Two of these hold the level 3 mm shaft of a see-through desk motor, so 2,000 are needed a year. Each takes a ball bearing, 8 mm outside and 4 mm wide, flush with its inner face and stopped toward the outside; the bearing's shield is 6.8 mm across and its turning inner ring 4.4 mm, and its axis lies 44 mm above a clear acrylic base, 4 mm thick and 60 mm wide, with a through slot of 30.4 x 5.4 mm centred below the axis and feet of 12 mm under it, 23 mm to each side. The shaft passes right through, and the part must stand 25 N down at the bearing and a push of 50 N along the shaft at its highest point.

It has to be clear and bond to an acrylic base, so it is laser-cut from 5 mm extruded acrylic, which stays within 5.25 mm and enters the 5.4 mm slot.

A laser-cut hole tapers, so the bearing's seat is bored from the inner face, 8.02 mm across and 4 mm deep, with play for adhesive. That leaves a 1 mm lip with a 6.5 mm hole, which stops the outer ring and clears the inner one.

The outline is a 10 mm radius around the bearing, widening to 36 mm near the base, where the bending is greatest. Ears 44 mm wide and 5 mm high rest on the base above the feet. A tab, 30 x 4 mm, fills the slot's depth. A push at the crown, 54 mm up, gives 50 × 54 / (30 × 5² / 6) = 22 MPa at the tab, about a third of acrylic's strength.

The part in CadQuery (millimetres):

```python
"""Upright. Lies on its outer face, with the bearing's axis at the origin."""

import math

import cadquery as cq

BASE_T = 4
UPRIGHT_T = 5
AXIS_H = 44  # shaft over the base
CROWN_R, ROOT_W = 10, 36
EAR_W, EAR_H = 44, 5
TAB_W = 30
BEARING_D = 8
BEARING_W = 4
BOND = 0.02  # play for adhesive in a round seat
SEAT_D = BEARING_D + BOND  # bored from the inner face, as deep as the bearing is wide
LIP_D = 6.5  # the outer ring stops on this lip

root = EAR_H - AXIS_H
# the flank runs from the root's corner to a tangent point on the crown
angle = math.atan2(root, ROOT_W / 2) + math.acos(CROWN_R / math.hypot(ROOT_W / 2, root))
flank_x, flank_y = CROWN_R * math.cos(angle), CROWN_R * math.sin(angle)

result = (
    cq.Workplane("XY")
    .moveTo(-ROOT_W / 2, root)
    .lineTo(ROOT_W / 2, root)
    .lineTo(flank_x, flank_y)
    .threePointArc((0, CROWN_R), (-flank_x, flank_y))
    .close()
    .extrude(UPRIGHT_T)
    .moveTo(0, root - EAR_H / 2)
    .rect(EAR_W, EAR_H)
    .extrude(UPRIGHT_T)
    .moveTo(0, -AXIS_H - BASE_T / 2)
    .rect(TAB_W, BASE_T)
    .extrude(UPRIGHT_T)
    .faces(">Z")
    .workplane(origin=(0, 0, UPRIGHT_T))
    .cboreHole(LIP_D, SEAT_D, BEARING_W)
)
```
